Lower body of a small camera drone: it shields four propellers and houses the electronics. Origin amid the rotors, ground at z = 0, nose toward −y, mm.

- Top plate rests at z 27.5; M2 screws at (±4.6, −48.5), (±24.7, 0), (±8.5, 60).
- Propellers 63 across at (±40.7, ±40.7), blades from z 9 to 15.5. Three 1.3 leads per motor run inward along the diagonals, under the plate.
- Transmitter 32.5 × 30.5 × 14.5, 10 W, turned 45°, foot at z 2.6; M1.6 threads on both axes, 18 from centre. Its port, below z 9, faces +x, −y.
- Capacitor, 10 across, at (0, 32), down to z 8.9.
- USB socket 8.9 wide, underside z 17.6, mouth at y 66.9; it needs support.
- Two boards, 1.6 thick, hang from the plate: one 38 square, turned 45°, its corners cut at 21.3 from centre, top at z 24; the other carries the capacitor and the USB socket, top at z 22.5, its tail 10.6 wide and out to y 65.6.
- Camera, 20 wide, swings down to z 22.5 at the nose; its back is at y −58 when level.
- A 30 N sideways bump mustn't reach the blades.
- Within 180 × 180; 10,000 a year.

One polycarbonate moulding does it all: PC is tough in a bump, and 10,000 a year carries the mould. Walls are about 1.6 mm with 1.1° of draft.

Each duct has a 33.5 mm radius at its foot. The blade tips clear the inboard walls by 2 mm, and the outer ring, which has begun to flare at their height, by about 3 mm. The ring flares into a bell mouth and a lip at 39.5 mm, with a haunch below to stiffen it; the 30 N bump still needs a test. A bridge ties the two rings on each side, and the inboard walls rise to the plate.

Six bosses have 3 mm holes for M2 brass inserts. They are cored from below to avoid thick plastic.

The transmitter stands on four pads between eight guiding ribs, with recesses below for its screw heads. Ten floor slots and nine gills cool it, and the fourth side opens to its port. The floor dips 0.5 mm under the capacitor, a saddle supports the USB socket, and notches in the duct walls pass the motor leads and clear the camera's sides.

CAD program (build123d, mm):

```python
"""Guard."""

import functools
import math
from build123d import *

WHEELBASE = 115
ARM = WHEELBASE / 2 / math.sqrt(2)  # each rotor axis from both centre planes
PLATE_TOP = 30  # over the belly's underside
PLATE_T = 2.5
SEAT = PLATE_TOP - PLATE_T  # where the plate lies on the guard
STACK = 25.5 / math.sqrt(2)  # 25.5 mm square stack pattern, turned 45 degrees
STACK_HOLES = [(STACK, 0), (0, STACK), (-STACK, 0), (0, -STACK)]
DRAFT = 1.1
LEAN = math.tan(math.radians(DRAFT))
WALL = 1.6


def both(*points):
    """The points and their mirror images across the centre plane."""
    return [(side * x, *rest) for x, *rest in points for side in (1, -1)]


M16_CLEAR = 1.8
INSERT_D, INSERT_L = 3, 4  # the hole that the insert is sold for; its knurl stands 0.2 proud all round and melts into the wall
FRONT_SCREW = (4.6, -48.5)
SIDE_SCREW = (24.7, 0)
TAIL_SCREW = (8.5, 60)
POST_L = 5
BORE, RING_FOOT, LIP_R = 33.5, 6.7, 39.5
MID_WALL = 34.5
TUB_R = 35.5  # the belly's side of the duct walls, at the floor
RING = (13, 5.6, 38.4, LIP_R, 12.6, 1, 37.3)  # the haunch under the lip keeps the ring off the blades in a bump
SIDE_SWEEP = [(64, 30, 1.6, 34.8, 46, 30, 1.7, 35.7), (70, 29.4, 2.2, 35, 44.2, 29.9, 1.8, 35.7), (76, 27.6, 3.3, 35.3, 42.8, 28.6, 2, 35.7),
              (82, 24.7, 4.5, 35.5, 41.9, 25.4, 2.2, 35.7), (88, 21.2, 5.5, 35.8, 41.5, 21.3, 2.2, 35.7), (94, 17.7, 6, 36.4, 41.6, 17.3, 2, 35.6),
              (100, 14.6, 6, 37.2, 42.2, 14.1, 1.6, 35.9), (106, 13.3, 5.7, 38, 42.2, 12.9, 1.2, 36.6), (112, 13, 5.6, 38.3, 40.6, 12.6, 1, 37.1),
              (118, 13, 5.6, 38.4, 39.7, 12.6, 1, 37.3), (124, *RING)]
NOSE_SWEEP = [(260, *RING), (266, *RING), (272, 13.1, 5.7, 38.2, 39.4, 12.7, 1, 37.2), (278, 13.7, 6.2, 37.7, 39.2, 13.2, 0.9, 37),
              (284, 15.5, 7.5, 37.1, 38.8, 15.1, 0.8, 36.9), (290, 18.5, 9.5, 36.6, 38.5, 18.1, 0.8, 36.9), (296, 22, 11.5, 36.2, 38.3, 21.6, 0.8, 36.9),
              (302, 25.4, 12, 35.8, 38.1, 25, 0.8, 37.1), (308, 27.9, 9.5, 35.2, 37.9, 27.5, 0.8, 37.2), (314, 29.1, 5.5, 34.8, 37.8, 28.7, 0.8, 37.2),
              (320, 29.5, 2.5, 34.6, 37.8, 29.1, 0.8, 37.2), (326, 29.6, 1.6, 34.6, 37.8, 29.2, 0.8, 37.2)]
TAIL_SWEEP = [(angle, RING[0] + rise, RING[1] + rise / 2, *RING[2:4], RING[4] + rise, *RING[5:])  # the rear rings climb toward the tail
              for angle, rise in ((264, 0), (274, 0.2), (284, 0.7), (294, 1.5), (304, 2.35), (314, 3.05), (324, 3.4))]
BRIDGE_OUT, BRIDGE_IN, BRIDGE_EYE, BRIDGE_R, BRIDGE_Z = 67.6, 64.6, 52.5, 36, (11.2, 12.5)
RAMP_VENT = [(31, -3.4, 0.5), (40, 0, 0.7), (31, 3.4, 0.5)]
BELLY_SIDE, BELLY_FRONT, BELLY_END, TAIL_X, TAIL_WAIST = 28.8, -61, 64.4, 15.2, 14.3
NOSE_FOOT = [(0, -61.8), (3.8, -61.8), (6, -64.5), (18, -61.4)]
NOSE_BROW = [(0, -72.7), (4.3, -72.7), (9.7, -76.2), (20.8, -72.5)]
NOSE_HEIGHT = 25.2
NOSE_DIP = [(0, 20.3), (4.4, 20.3), (5.6, 19.5), (8.6, 19.6), (13.8, 23.4), (21, 24.9), (23, 27)]  # (x, z) of the nose's upper edge
NOSE_DIP_R = 36.6
EAR_RECESS = [(0, -90, 0), (25.4, -90, 0), (25.4, -10, 0), (28.5, 0, 25), (25.4, 10, 0), (25.4, 90, 0), (0, 90, 0)]
BOSS_D, CORE_D, CORE_TOP = 5.2, 2.6, 20.5
WIRE_NOTCH, CAMERA_NOTCH, NOTCH_DEPTH = (45, 10), (331, 6), 3  # angle, width
BOWL_HALF, BOWL_CORNER, BOWL_SLOPE = 16.9, 21.3, 1.5  # the transmitter's bay
VENT_W, VENT_PITCH, VENT_LENGTHS, VENT_START = 2.4, 5, (10, 10, 8), 3
PORT_W, PORT_TOP = 21, 9  # to the transmitter's USB socket and card
GILL_W, GILL_PITCH, GILLS = 4.6, 6.6, 3  # in each of the bay's other sides; they lead the propellers' wash over the transmitter, and stay open on the ground
PILOT_AT, PILOT_W, PILOT_PLAY, PILOT_LEVELS = 11.5, 1, 0.1, (3.6, 6.4)  # eight ribs guide the transmitter over its screw holes
TAIL_GATE_W, TAIL_GATE_Z, SADDLE_W = 11.4, 14.5, 5.4  # opening for the USB socket, which lies on a saddle when a plug is pushed in
BOARD_T = 1.6
SERVICE_TOP = SEAT - POST_L
SERVICE_UNDER = SERVICE_TOP - BOARD_T
CAN_Y = 32
CAN_D = 10
CAN_WELL = 0.5
USB_H = 3.26
VTX_L = 32.5
VTX_W = 30.5
VTX_Z = 2.6
VTX_SEAT = 1.3


def mirrored(half):
    """A whole outline from its +x half."""
    return [*half, *((-x, *rest) for x, *rest in reversed(half) if x)]


def outline(corners, plane=Plane.XY):
    """The face inside corners (x, y) or (x, y, radius)."""
    points, bends, edges = [Vector(*c[:2]) for c in corners], [], []
    for k, corner in enumerate(corners):
        here, radius = points[k], corner[2] if len(corner) > 2 else 0
        back, ahead = (points[k - 1] - here).normalized(), (points[(k + 1) % len(points)] - here).normalized()
        half = math.radians(back.get_angle(ahead)) / 2
        run = radius / math.tan(half)
        bends.append((here + back * run, here + (back + ahead).normalized() * radius * (1 / math.sin(half) - 1), here + ahead * run) if radius else (here,))
    for bend, following in zip(bends, bends[1:] + bends[:1]):
        if len(bend) > 1:
            edges.append(Edge.make_three_point_arc(*bend))
        edges.append(Edge.make_line(bend[-1], following[0]))
    face = Face(Wire(edges))
    return plane.from_local_coords(face if face.normal_at().Z > 0 else -face)


def prism(*levels):
    """A solid with straight sides through outlines given as (z, corners)."""
    return Solid.make_loft([outline(corners, Plane.XY.offset(z)).outer_wire() for z, corners in levels], ruled=True)


def box_corners(x0, x1, y0, y1, radius=0):
    return [(x0, y0, radius), (x1, y0, radius), (x1, y1, radius), (x0, y1, radius)]


def cone(x, y, z0, z1, r0, r1):
    base = Plane((x, y, z0))
    return Solid.make_cone(r0, r1, z1 - z0, base) if r0 != r1 else Solid.make_cylinder(r0, z1 - z0, base)


def chain(*runs):
    """A closed wire through points; points in a list make a curve from the first to the last, drawn toward those between."""
    runs = [run if isinstance(run, list) else [run] for run in runs]
    edges = []
    for run, following in zip(runs, runs[1:] + runs[:1]):
        if len(run) > 1:
            edges.append(Edge.make_bezier(*run))
        edges.append(Edge.make_line(run[-1], following[0]))
    return Wire(edges)


def duct_r(z):
    return BORE + (z - RING_FOOT) * LEAN


def round_duct(angle, r, z, end):
    """A point at radius r from a rotor's axis; angle 0 lies inboard, 90 toward the other duct of that side."""
    return Vector(ARM - r * math.cos(math.radians(angle)), end * (ARM - r * math.sin(math.radians(angle))), z)


def wall_curves(top, depth, mouth, lip, lip_top, lip_t, outer):
    """The bell mouth, and the curve under the lip, as (radius, z)."""
    foot, under = BORE + WALL, top - 2.2
    knee = under - 3.4
    return ([(duct_r(top - depth), top - depth), (duct_r(top) + 0.07 * (mouth - BORE), top - depth / 7), (mouth, top)],
            [(lip, lip_top - lip_t), (outer, under), (foot + (outer - foot) * (knee - RING_FOOT) / (under - RING_FOOT), knee)])


def wall_section(row, end):
    mouth, underside = ([round_duct(row[0], r, z, end) for r, z in curve] for curve in wall_curves(*row[1:]))
    return chain(round_duct(row[0], BORE, RING_FOOT, end), mouth, round_duct(row[0], row[4], row[5], end), underside, round_duct(row[0], BORE + WALL, RING_FOOT, end))


def smoothed(rows):
    """The rows, with one more on a fair curve between each two."""
    padded, out = [rows[0], *rows, rows[-1]], [rows[0]]
    for a, b, c, d in zip(padded, padded[1:], padded[2:], padded[3:]):
        out += [((b[0] + c[0]) / 2, *(min(max((9 * (q + r) - p - s) / 16, min(q, r)), max(q, r)) for p, q, r, s in list(zip(a, b, c, d))[1:])), c]
    return out


def duct_parts(section, nose_rows=NOSE_SWEEP):
    """Both ducts of one side: the ramp where they meet, the rings, and the sweeps up to the nose and the tail."""
    start = SIDE_SWEEP[-1]
    ramp = Solid.make_loft([section(row, -1) for row in smoothed(SIDE_SWEEP)]).split(Plane.XZ, Keep.TOP)
    rings = [Solid.revolve(Face(section(start, end)), stop - start[0], Axis((ARM, end * ARM, 0), (0, 0, end))) for end, stop in ((-1, NOSE_SWEEP[0][0]), (1, TAIL_SWEEP[0][0]))]
    return [ramp, ramp.mirror(Plane.XZ), *rings, *(Solid.make_loft([section(row, end) for row in smoothed(rows)]) for end, rows in ((-1, nose_rows), (1, TAIL_SWEEP)))]


def duct_sector(start, stop, end, r):
    corners = [round_duct(start, radius, z, end) for radius, z in ((0, 0), (r, 0), (r, 40), (0, 40))]
    return Solid.revolve(Face(chain(*corners)), stop - start, Axis((ARM, end * ARM, 0), (0, 0, end)))


def nose_block(back=0.0, top=NOSE_HEIGHT, foot=RING_FOOT, reach=-50):
    """What lies behind the nose's facets, these moved back by that much."""
    def level(z):
        k = (z - RING_FOOT) / (NOSE_HEIGHT - RING_FOOT)
        front = [(a + (c - a) * k + back * aside, b + (d - b) * k + back) for (a, b), (c, d), aside in zip(NOSE_FOOT, NOSE_BROW, (0, -0.5, -0.3, 0))]
        return z, [*front, (front[-1][0], reach), (0, reach)]
    return prism(level(foot), level(top))


def nose_dip(into=0.0):
    """The room over the nose's upper edge."""
    over = Solid.extrude(outline([*NOSE_DIP, (NOSE_DIP[-1][0], 40), (0, 40)], Plane.XZ.offset(-BELLY_FRONT + 1)), (0, -30, 0))
    return over.cut(cone(ARM, -ARM, 15, 41, NOSE_DIP_R - into, NOSE_DIP_R - into - 26 * LEAN))


def boss(x, y, toward):
    """A screw boss, tied to the wall that lies toward that point."""
    way = math.degrees(math.atan2(toward[1] - y, toward[0] - x))
    levels = [(z, box_corners(-r, 2 * BOSS_D, -r, r, r - 0.3)) for z, r in ((RING_FOOT, BOSS_D / 2 + 0.2), (SEAT + 15, BOSS_D / 2 - 0.15))]
    return prism(*levels).rotate(Axis.Z, way).translate((x, y, 0))


def bowl_corners(half, corner):
    """The +x half of a square turned 45 degrees, with its corners cut."""
    flat = half * math.sqrt(2) - corner
    return [(0, -corner), (flat, -corner), (corner, -flat), (corner, flat), (flat, corner), (0, corner)]


def tub(grow=0.0):
    """The room inside the belly, open at the top."""
    floor, top = RING_FOOT + WALL - grow, SEAT + 13
    side, back, spread = BELLY_SIDE - WALL + grow, BELLY_END - WALL + grow, (top - floor) * LEAN
    room = prism((floor, box_corners(0, side, -55, back - 0.6)), (top, box_corners(0, side + spread / 2, -55, back - 0.6 + spread / 2)))
    room = room.fuse(nose_block(2 - grow, top, floor) & Solid.make_box(18 + grow, 90, 50, Plane((0, -100, 0))))
    room = room.cut(*(cone(ARM, end * ARM, 0, top + 1, TUB_R - grow + 0.1, TUB_R - grow - 0.5) for end in (-1, 1)))
    if not grow:
        room = room.cut(boss(*FRONT_SCREW, (ARM, -ARM)), boss(*SIDE_SCREW, (ARM, 0)), boss(*TAIL_SCREW, (ARM, TAIL_SCREW[1])))
        room = room.fuse(cone(0, CAN_Y, floor - CAN_WELL, floor + 1, CAN_D / 2 + 0.5, CAN_D / 2 + 0.6))
    bowl = prism((WALL - grow / 2, bowl_corners(BOWL_HALF + grow, BOWL_CORNER + grow)), (floor + 0.5, bowl_corners(BOWL_HALF + BOWL_SLOPE + grow, BOWL_CORNER + 0.4 + grow)))
    return room.fuse(bowl)


def plate_recess(lower=0.0):
    return Solid.extrude(outline(EAR_RECESS, Plane.XY.offset(SEAT - lower)), (0, 0, 15))


def notch(angle, width, end):
    """A gap in the top of a duct wall."""
    across = Plane(round_duct(angle, BORE - 2, SEAT, end), x_dir=round_duct(angle + 90, 1, 0, end) - round_duct(0, 0, 0, end), z_dir=round_duct(angle, 1, 0, end) - round_duct(0, 0, 0, end))
    up = math.copysign(1, across.y_dir.Z)
    return Solid.extrude(outline(mirrored([(width / 2 + 1, up, 0), (width / 2 - 0.5, -up * NOTCH_DEPTH, 1)]), across), across.z_dir * 5)


def bay_openings():
    """Under the duct walls, to the transmitter's sides: the port in the front duct at +x, and gills in the other three."""
    def opening(turn, middle, width):
        levels = [(z, box_corners(BOWL_HALF - 1.5 + inset, 27 - inset, middle + inset - width / 2, middle + width / 2 - inset, 1)) for z, inset in ((-1, 0), (PORT_TOP, 0.7))]
        return prism(*levels).rotate(Axis.Z, turn)
    return [opening(-45, 0, PORT_W), *(opening(turn, (k - (GILLS - 1) / 2) * GILL_PITCH, GILL_W) for turn in (45, 135, 225) for k in range(GILLS))]


def pilot_ribs():
    """Two on each side of the bay, upright at the foot and sloping back into the wall above."""
    knee, top = PILOT_LEVELS
    ribs = []
    for turn, size in ((-45, VTX_W), (45, VTX_L), (135, VTX_W), (225, VTX_L)):
        face, wall = size / 2 + PILOT_PLAY, BOWL_HALF + BOWL_SLOPE
        profile = [(face, 1), (face, knee), (wall, top), (wall + 0.3, top), (BOWL_HALF + 0.5, 1)]
        ribs += [Solid.extrude(outline(profile, Plane.XZ.offset(along - PILOT_W / 2)), (0, -PILOT_W, 0)).rotate(Axis.Z, turn) for along in (PILOT_AT, -PILOT_AT)]
    return ribs


def boss_cores():
    sizes = ((RING_FOOT - 1, CORE_D / 2 + 0.1), (CORE_TOP, CORE_D / 2 - 0.1))
    corner = prism(*((z, box_corners(-r, 3 + r, -r, r, r - 0.2)) for z, r in sizes)).rotate(Axis.Z, 30).translate((*TAIL_SCREW, 0))
    return [corner, *(cone(x, y, sizes[0][0], sizes[1][0], sizes[0][1], sizes[1][1]) for x, y in (FRONT_SCREW, SIDE_SCREW))]


def belly_block():
    """The solid middle between the four ducts."""
    def level(z):
        side, inset = BELLY_SIDE + (z - RING_FOOT) * LEAN, abs(z - TAIL_WAIST) * LEAN
        x, y = TAIL_X - inset, BELLY_END - inset
        return z, [(0, BELLY_FRONT), (side, BELLY_FRONT), (side, 45), (x, 45), (x, y), (0, y)]
    block = prism(level(RING_FOOT), level(TAIL_WAIST), level(SEAT + 0.7))
    block = block.cut(*(cone(ARM, end * ARM, 0, 40, duct_r(0), duct_r(40)) for end in (-1, 1)))
    return block.cut(duct_sector(SIDE_SWEEP[0][0], NOSE_SWEEP[-1][0], -1, MID_WALL), duct_sector(SIDE_SWEEP[0][0], 180, 1, MID_WALL))


def nose_flank():
    return cone(ARM, -ARM, 0, 30, 33.6, 36.7)


def bridge():
    """The web that ties the two rings of one side."""
    with BuildPart() as web:
        with BuildSketch(Plane.XY.offset(BRIDGE_Z[0])):
            add(outline(box_corners(BRIDGE_EYE - 3, BRIDGE_OUT + 10, -17, 17)))
            with Locations((ARM, -ARM), (ARM, ARM)):
                Circle(LIP_R - 1.3, mode=Mode.SUBTRACT)
            with Locations((BRIDGE_OUT + BRIDGE_R, 0)):
                Circle(BRIDGE_R, mode=Mode.SUBTRACT)
            add(outline([(BRIDGE_EYE - 1.5, 0, 1.3), (BRIDGE_IN, -8.2, 1.5), (BRIDGE_IN, 8.2, 1.5)]), mode=Mode.SUBTRACT)
        extrude(amount=BRIDGE_Z[1] - BRIDGE_Z[0])
    return web.part.solids().sort_by(SortBy.VOLUME)[-1]


@functools.cache
def make_guard():
    ducts, web = duct_parts(wall_section), bridge()
    with BuildPart() as half:
        add(belly_block())
        add(ducts)
        add(nose_block().cut(nose_flank()))
        add(web)
        add(prism((0, bowl_corners(BOWL_HALF + WALL - 0.3, BOWL_CORNER + WALL - 0.2)), (RING_FOOT, bowl_corners(BOWL_HALF + BOWL_SLOPE + WALL - 0.3, BOWL_CORNER + WALL + 0.1))))
        add(nose_dip(), mode=Mode.SUBTRACT)
        add(plate_recess(), mode=Mode.SUBTRACT)
        add(tub(), mode=Mode.SUBTRACT)
        add([notch(*WIRE_NOTCH, -1), notch(*WIRE_NOTCH, 1), notch(*CAMERA_NOTCH, -1), *boss_cores()], mode=Mode.SUBTRACT)
        extrude(outline(RAMP_VENT, Plane.XY.offset(RING_FOOT)), PLATE_TOP, mode=Mode.SUBTRACT)
        with Locations(*((x, y, SEAT) for x, y in (FRONT_SCREW, SIDE_SCREW, TAIL_SCREW))):
            Hole(INSERT_D / 2, INSERT_L + 1.3)
    with BuildPart() as guard:
        add(half.part)
        mirror(about=Plane.YZ)
        add([cone(x, y, 1, VTX_Z, BOSS_D / 2 + 0.3, BOSS_D / 2 + 0.2) for x, y in STACK_HOLES])  # the transmitter stands on these pads
        with Locations(*(Plane((x, y, 0), z_dir=(0, 0, -1)) for x, y in STACK_HOLES)):
            CounterBoreHole(M16_CLEAR / 2, 1.7, VTX_SEAT, VTX_Z + 1)
        with BuildSketch():
            for k in range(1 - len(VENT_LENGTHS), len(VENT_LENGTHS)):
                length = VENT_LENGTHS[abs(k)]
                with Locations(Rot(Z=45)), Locations(*both((VENT_START + length / 2, k * VENT_PITCH))):
                    SlotOverall(length, VENT_W)
        extrude(amount=WALL, mode=Mode.SUBTRACT)
        add(pilot_ribs())
        add(bay_openings(), mode=Mode.SUBTRACT)
        gate = mirrored([(TAIL_GATE_W / 2 + 0.3, SEAT + 1, 0), (TAIL_GATE_W / 2, TAIL_GATE_Z, 1), (SADDLE_W / 2 + 0.2, TAIL_GATE_Z, 1), (SADDLE_W / 2, SERVICE_UNDER - USB_H, 0.5)])
        extrude(outline(gate, Plane.XZ.offset(-BELLY_END - 1)), 4, mode=Mode.SUBTRACT)
    return guard.part


result = make_guard()
```
